A 1.8 kg valve slides up and down on a fixed steel pin inside a vacuum pump. Please design the piece that guides it, cushions it at the top of its travel and carries static charge from valve to pin.

Take the valve's flat top, Ø62, as the datum. A Ø22 bore runs 42 mm down from it, with a slightly flared mouth. Below it a Ø18 hole runs on to 62 mm down, which gives the pin room when the valve lifts. A Ø23.5 groove in this bore lies between 36.5 and 41 mm down. The pin is Ø15.7. With the valve shut, it reaches 39 mm down, the last 1 mm of it chamfered, and a fixed iron stop lies 23 mm above the datum. The valve must lift exactly 20 mm.

It works dry in solvent vapour that may ignite, below 200 °C. The piece goes in from above and stays in the valve. We need 300 a year.

One turned piece does all three jobs. PEEK in its conductive grade slides dry on steel, bears the solvents and heat, and earths the valve through the pin.

The stop is 23 mm up and the lift 20, so the flange on top is 3 mm thick. It meets the iron first and keeps steel off it. The shank is 40 mm long, which guides on 38 mm of pin even when the valve is shut. The Ø16 bore leaves 0.3 mm of play.

A barb near the lower end snaps into the valve's groove, so no screw can come loose in the gas. It measures Ø22.9 and must pass a Ø22 bore, which closes the circumference by π × 0.9 = 2.8 mm. A 4 mm slit along the whole length gives that room. In service the slit also lets the plastic grow round the bore when hot, instead of tightening on the pin.

The part in CadQuery (millimetres):

```python
"""Valve bush. Guides the valve, in which its barb holds it; its flange is the buffer that meets the iron stop."""

import cadquery as cq

LEAD_IN = 1
NOSE = 0.4
PIN_D = 16
BUSH_D, BUSH_L, BUFFER_D, BUFFER_T = 22, 40, 34, 3
BUSH_PLAY = 0.1
BARB = 0.5
BARB_L = 3
SLIT_W = 4
BUSH_ROOM = BUSH_L + 2

a, r, buffer, barb = PIN_D / 2, (BUSH_D - BUSH_PLAY) / 2, BUFFER_D / 2, BARB_L - BUSH_L

bush = (
    cq.Workplane("XZ")
    .polyline([
        (a, -BUSH_L),
        (r - NOSE, -BUSH_L),
        (r + BARB, barb - 1),
        (r + BARB, barb),
        (r, barb),
        (r, 0),
        (buffer, 0),
        (buffer, BUFFER_T),
        (a + LEAD_IN, BUFFER_T),
        (a, BUFFER_T - LEAD_IN),
    ])
    .close()
    .revolve(360, (0, 0, 0), (0, 1, 0))
)
slit = cq.Workplane("XY").box(SLIT_W, BUFFER_D, 2 * BUSH_ROOM, centered=(True, False, True))

result = bush.cut(slit)
```
